The pan is the floor and both ends of a 140 kg outdoor robot's hull. Datum: middle of the robot at ground level; x lengthwise toward the rear, z up, in mm.

- Side plates, inner faces 494.7 apart, are joined to it along x, z = (265, 85), (340, 160), (340, 262), the same at both ends.
- A 20 kg battery cassette enters from below. Its plan is x -106 to 119, y ±184; 2 mm edging guards the opening. Its plate takes eight M5 at x ±137, y ±55 and ±165.
- Bumpers: four M8 at each end, y ±100, z 172 and 244. The robot is lifted by them, 690 N an end.
- A motor driver inside each end: four M4, y ±72, z 182 and 234.
- Rear wall, z 208: 22 mm panel parts at y ±215; fuse boxes 42 high, 54 wide at y ±150, M4 70 apart. A third box sits on the rear slope at y -96.
- Rain and gravel; 40 a year.

Floor, slopes and end walls follow one outline, so I make them as one strip of 2.66 mm S235, laser-cut with every opening and bent four times by 45°. Five separate plates would add four welds across the hull, just where water and stones hit. The strip's straight edges lie inside the side plates and are welded to them.

The floor's window is 250 x 388 mm. With the edging on, the cassette's terminal cover passes with 4 mm to spare and its feet with 8 mm a side. The window leaves 140 mm of floor at each end and 53 mm at each side. Pressed-in nuts take the plate and fuse box screws, since nobody can hold a nut inside the closed hull.

The bumper screws pass plain 9 mm holes. The bumper's tubes stand 64 mm out on four 15 mm posts, so 690 N puts 11 N m on each post's foot. That would bend the bare wall to about 200 MPa, too near the 235 at which S235 yields. So each upper screw and the one below it share an S235 bar inside the wall, 25 x 90 x 6 mm, which takes the 11 N m between them at about 115 MPa. It lies at y ±84 to ±109 and z 163 to 253, between the motor driver's feet and the fuse boxes' nuts. Its two screws hold it while it is welded, with a 20 mm fillet at each end of both long edges, clear of those nuts. At the lower screw both posts' moments add up to 22 N m, which would bring the bar alone to about 230 MPa. The fillets beside that screw join it to the wall, and the 8.66 mm together stay at about 110 MPa.

The bars pass 22 N m a side on to the wall's lower bend. At the rear, if only the 122 mm between the middle and a fuse box's opening carry that, the sheet reaches about 153 MPa. DC01 may yield at 140, so the whole pan is of S235. I ask the bumper's designer for M8x20 screws, which go 11 mm into the posts through bar and wall. Powder coating follows after welding.

The part in CadQuery (millimetres):

```python
"""Hull pan."""

import math
import cadquery as cq

HULL_T = 2.66
CLEAR = {2: 2.4, 2.5: 2.9, 3: 3.4, 4: 4.5, 5: 5.5, 6: 6.6, 8: 9, 10: 11}  # clearance holes
CLINCH = {3: (4.2, 6.3, 1.5), 4: (5.4, 7.9, 2), 5: (6.4, 8.7, 2)}  # hole, body and height of a clinch nut
HULL_X, HULL_Y, FLOOR_X, FLOOR_Z, CHIN_Z, BROW_Z = 340, 250, 265, 85, 160, 262
BUMPER_Z = 208
BUMPER_R = 36
POST_Y = 100
POST_BAR, POST_BAR_Y = (90, 25, 6), 96.5  # behind each upper and lower bumper post, between the driver's feet and the fuse boxes' nuts: height, width and thickness
BELLY_WINDOW = (250, 388)
BELLY_SCREWS = [(x, y) for x in (-137, 137) for y in (-165, -55, 55, 165)]
DRIVER_LENGTH, DRIVER_PITCH = 72, 144  # the wheel driver's screw feet are pitch apart, in two rows
SWITCH_Y, PANEL_THREAD = 215, 22
FUSE_BOXES, FUSE_BOX, FUSE_BOX_PITCH = {"Supply fuses": -150, "Drive fuses": 150}, (42, 54, 28), 70  # in the rear wall, where a hand reaches them through the bumper
MAIN_FUSE_Y = -96  # in the rear chin, under the bumper and inside the wheels' outline


def trough(inset, radius):
    """The hull's outline from the floor to the brow, set in from the outer faces, with rounded bends."""
    shift = inset * math.tan(math.radians(45) / 2)  # each bend turns by 45 degrees
    side = [(FLOOR_X - shift, FLOOR_Z + inset), (HULL_X - inset, CHIN_Z + shift), (HULL_X - inset, BROW_Z)]
    return (
        cq.Workplane("XZ")
        .polyline(side + [(-x, z) for x, z in reversed(side)])
        .close()
        .extrude(HULL_Y - HULL_T, both=True)
        .edges("|Y and (not >Z)")
        .fillet(radius)
    )


def fuse_planes():
    """The outer faces under the fuse boxes, with their y across the hull."""
    walls = [cq.Plane((HULL_X, y, BUMPER_Z), (0, 0, -1), (1, 0, 0)) for y in FUSE_BOXES.values()]
    run, rise = HULL_X - FLOOR_X, CHIN_Z - FLOOR_Z
    chin = cq.Plane(((FLOOR_X + HULL_X) / 2, MAIN_FUSE_Y, (FLOOR_Z + CHIN_Z) / 2), (-run, 0, -rise), (rise, 0, -run))
    return [*walls, chin]


pan = trough(0, 2 * HULL_T).cut(trough(HULL_T, HULL_T))

# belly window and its screws
floor = cq.Workplane("XY", origin=(0, 0, FLOOR_Z + HULL_T))
pan = pan.cut(floor.rect(*BELLY_WINDOW).extrude(8, both=True).edges("|Z").fillet(5))
pan = pan.copyWorkplane(floor).pushPoints(BELLY_SCREWS).hole(CLINCH[5][0])

# welded on, of S235 like the sheet
height, width, thickness = POST_BAR
pan = pan.union(
    cq.Workplane("XY", origin=(0, 0, BUMPER_Z))
    .rarray(2 * (HULL_X - HULL_T) - thickness, 2 * POST_BAR_Y, 2, 2)
    .box(thickness, width, height)
)

# bumper posts and wheel drivers, through both end walls
rear = cq.Workplane("YZ", origin=(HULL_X, 0, BUMPER_Z))
pan = pan.copyWorkplane(rear).rarray(2 * POST_Y, 2 * BUMPER_R, 2, 2).hole(CLEAR[8])
pan = pan.copyWorkplane(rear).rarray(DRIVER_PITCH, DRIVER_LENGTH - 20, 2, 2).hole(CLEAR[4])

# main switch and charging socket
pan = pan.copyWorkplane(rear).pushPoints([(-SWITCH_Y, 0), (SWITCH_Y, 0)]).hole(PANEL_THREAD + 0.4, 10)

# fuse boxes, each with a window and two screws
fuse_cutout = (
    cq.Sketch()
    .rect(FUSE_BOX[0] + 1, FUSE_BOX[1] + 1)
    .vertices()
    .fillet(4)
    .reset()
    .push([(0, -FUSE_BOX_PITCH / 2), (0, FUSE_BOX_PITCH / 2)])
    .circle(CLINCH[4][0] / 2)
)
for plane in fuse_planes():
    pan = pan.cut(cq.Workplane(plane).placeSketch(fuse_cutout).extrude(8, both=True))

result = pan
```
